- Supports the free end of a pivot pin in a robot's linkage, and clamps the bearing on that pin.
- Datum: the middle of the bearing; distances run outward along the pin.
- The bearing's inner ring, 40 mm bore, ends at 21 mm.
- The pin, also 40 mm, ends at 34 mm and has an M12 thread in its end.
- A seal with a 50 mm lip lies between 22 and 29 mm.
- The supporting cheek has a 50 mm bore from 32 to 62 mm. Nothing may stand out of it.
- Load: half of the rod's 33 kN peak, across the pin.
- Greased inside, dusty outside.
- 3,000 a year, two in each robot.

One sleeve can do three jobs here: fill the cheek's bore, give the seal its track and press on the bearing's inner ring. It is turned from C45 and ground to 49.95 mm outside, since the cheek and the seal share that diameter.

At 40 mm long it runs from the ring at 21 mm to 61 mm, just inside the cheek's face. The inner end is bored 40.1 mm for 15 mm and slips over 13 mm of pin. The 2 mm left beyond the pin's end ensures that the M12 screw clamps the ring and not the pin. The screw's head sinks into a 20 mm recess, 13 mm deep, and pulls on a 12 mm web.

The load crosses a 5 mm wall: 16,700 N / 700 mm² = 24 MPa in shear. On the pin it presses with 16,700 / (40 × 13) = 32 MPa.

The model, in build123d:

```python
"""Pin cap. Its outer end, 61 mm from the bearing's middle, lies on z = 0; z runs inward, to the bearing's inner ring at z = 40."""

import math
from collections import namedtuple
from build123d import *

FRONT = (1, 0, 0)
LEFT = (0, 1, 0)
SKIM = 6
LEAD_IN = 0.8
LONG_LEAD = (1.2, 4.5)  # across and along: 15 degrees, where a seal's lip or a thin bearing is entered blind
SLIP = 0.05
PITCH = {4: 0.7, 5: 0.8, 6: 1, 8: 1.25, 10: 1.5, 12: 1.75, 16: 2, 20: 2.5}
CLEARANCE = {4: 4.5, 5: 5.5, 6: 6.6, 8: 9, 10: 11, 12: 13.5, 16: 17.5, 20: 22}
COUNTERBORE = {6: 11, 8: 15, 10: 18, 12: 20, 16: 26}
Bore = namedtuple("Bore", "at out d depth cored fit island above lead_in", defaults=(0, 0, False, 0, SKIM, True))  # depth 0: a faced ring
Holes = namedtuple("Holes", "points out kind d depth sink above fine tip", defaults=(None, 0, 0, 140))  # sink: (diameter, depth); fine: a pitch


def plane(at, out):
    return Plane(origin=at, z_dir=out, x_dir=LEFT if out[0] else FRONT)


def seat(at, out):
    return Location(plane(at, out))


def pitch_of(holes):
    return holes.fine or PITCH.get(holes.d, 0)


def drilled_depth(holes):
    return holes.depth + {"tap": 2.5 * pitch_of(holes), "ream": 1.5, "drill": 0}[holes.kind]


def drill_size(holes):
    return round(holes.d - {"tap": pitch_of(holes), "ream": 0.2, "drill": 0}[holes.kind], 2)


def hole_shape(holes):
    r, core, top, end = holes.d / 2, drill_size(holes) / 2, holes.above + 0.5, drilled_depth(holes)
    mouth = [(holes.sink[0] / 2, top), (holes.sink[0] / 2, -holes.sink[1]), (r, -holes.sink[1])] if holes.sink else [(r, top)]
    step = [(r, -holes.depth), (core, -holes.depth)] if core < r else []
    return spun([(0, top), *mouth, *step, (core, -end), (0, -end - core / math.tan(math.radians(holes.tip / 2)))])


def bore_shape(bore):
    r, inner = bore.d / 2, bore.island / 2
    mouth = [(r + LEAD_IN, bore.above), (r + LEAD_IN, 0), (r, -LEAD_IN)] if bore.fit and bore.lead_in and not inner else [(r, bore.above)]
    return spun([(inner, bore.above), *mouth, (r, -bore.depth), (inner, -bore.depth)])


def machining(cuts):
    """The metal that these features take away."""
    solids = []
    for cut in cuts:
        if isinstance(cut, Holes):
            shape = hole_shape(cut)
            solids += [seat(p, cut.out) * shape for p in cut.points]
        elif isinstance(cut, Bore):
            solids.append(seat(cut.at, cut.out) * bore_shape(cut))
        else:
            solids.append(seat(cut.at, cut.out) * prism("z", oblong(0, 0, cut.width, cut.height, cut.corner), 0, cut.above))
    return solids


def oblong(u, v, width, height, r=0):
    return [(u + a * width / 2, v + b * height / 2, r) for a, b in ((-1, -1), (1, -1), (1, 1), (-1, 1))]


def point(axis, level, u, v):
    return Vector({"x": (level, u, v), "y": (u, level, v), "z": (u, v, level)}[axis])


def rounded_corners(corners, inset=0):
    """For each corner (u, v, radius) of an outline set in by inset: its one point, or the start, middle and end of its arc."""
    spots = [Vector(c[0], c[1]) for c in corners]
    turn = math.copysign(1, sum(a.cross(b).Z for a, b in zip(spots, spots[1:] + spots[:1])))
    result = []
    for k, corner in enumerate(corners):
        a, b = (spots[k - 1] - spots[k]).normalized(), (spots[(k + 1) % len(spots)] - spots[k]).normalized()
        half, middle = math.acos(a.dot(b)) / 2, (a + b).normalized()
        convex = math.copysign(1, b.cross(a).Z * turn)
        tip = spots[k] + middle * (convex * inset / math.sin(half))
        if len(corner) < 3 or not corner[2]:
            result.append([tip])
            continue
        r = max(corner[2] - convex * inset, 1)
        result.append([tip + a * (r / math.tan(half)), tip + middle * (r / math.sin(half) - r), tip + b * (r / math.tan(half))])
    return result


def outline(axis, level, corners, inset=0):
    arcs = [[point(axis, level, p.X, p.Y) for p in arc] for arc in rounded_corners(corners, inset)]
    edges = []
    for arc, following in zip(arcs, arcs[1:] + arcs[:1]):
        edges += [Edge.make_three_point_arc(*arc)] if len(arc) > 1 else []
        edges.append(Edge.make_line(arc[-1], following[0]))
    return Wire(edges)


def rim(part, axis, level):
    """The edges of a part that lie at one level."""
    k = "xyz".index(axis)
    return [e for e in part.edges() if all(abs(tuple(e @ t)[k] - level) < 1e-4 for t in (0, 0.4, 1))]


def prism(axis, corners, start, end, edge=0, inset=0):
    """An outline extruded along an axis, with both rims rounded."""
    with BuildPart() as block:
        extrude(Face(outline(axis, start, corners, inset)), amount=abs(end - start), dir=point(axis, end - start, 0, 0).normalized())
        if edge:
            fillet(rim(block, axis, start) + rim(block, axis, end), edge)
    return block.part


def spun(profile, axis="z", u=0, v=0):
    """A profile of (radius, level, corner radius) revolved about a line along an axis through (u, v)."""
    frame = plane(point(axis, 0, u, v), tuple(point(axis, 1, 0, 0)))
    with BuildPart() as ring:
        revolve(frame * Face(outline("y", 0, profile)), axis=Axis(frame.origin, frame.z_dir))
    return ring.part


def disc(axis, u, v, d, start, end, bore=0, edge=0):
    return spun([(bore / 2, start), (d / 2, start, edge), (d / 2, end, edge), (bore / 2, end)], axis, u, v)


Turned = namedtuple("Turned", "outside inside leads recesses", defaults=((), (), ()))


def contour(steps, way, leads=()):
    """The (radius, z) line of a stepped outside (way 1) or bore (way -1), with a lead-in on each edge."""
    line, start = [], 0
    for k, (d, end) in enumerate(steps):
        drops = [way * (d - steps[j][0]) / 2 if 0 <= j < len(steps) else 9 for j in (k - 1, k + 1)]
        first, last = [LEAD_IN if d and drop > LEAD_IN and end - start > 2 * LEAD_IN else 0 for drop in drops]
        across, along = LONG_LEAD if start in leads else (first, first)
        line += [(d / 2 - way * across, start)] * (0 < across < drops[0]) + [(d / 2, start + along), (d / 2, end - last)] + [(d / 2 - way * last, end)] * bool(last)
        start = end
    return line


Ring = namedtuple("Ring", "bore d width inset", defaults=(0,))  # inset: how far the outer ring stands back on each side
PIVOT_BEARING = Ring(40, 68, 42)
PIN_CAP = Turned([(50 - SLIP, 40)], [(COUNTERBORE[12], 13), (CLEARANCE[12], 25), (PIVOT_BEARING.bore + 0.1, 40)])
shape = PIN_CAP
cuts = ()

with BuildPart() as piece:
    with BuildSketch(Plane.XZ):
        Polygon(*contour(shape.outside, 1, shape.leads), *contour(shape.inside or [(0, shape.outside[-1][1])], -1)[::-1], align=None)
    revolve(axis=Axis.Z)
    for recess in shape.recesses:
        add(disc("z", 0, 0, *recess), mode=Mode.SUBTRACT)
    if cuts:
        add(machining(cuts), mode=Mode.SUBTRACT)

result = piece.part
```
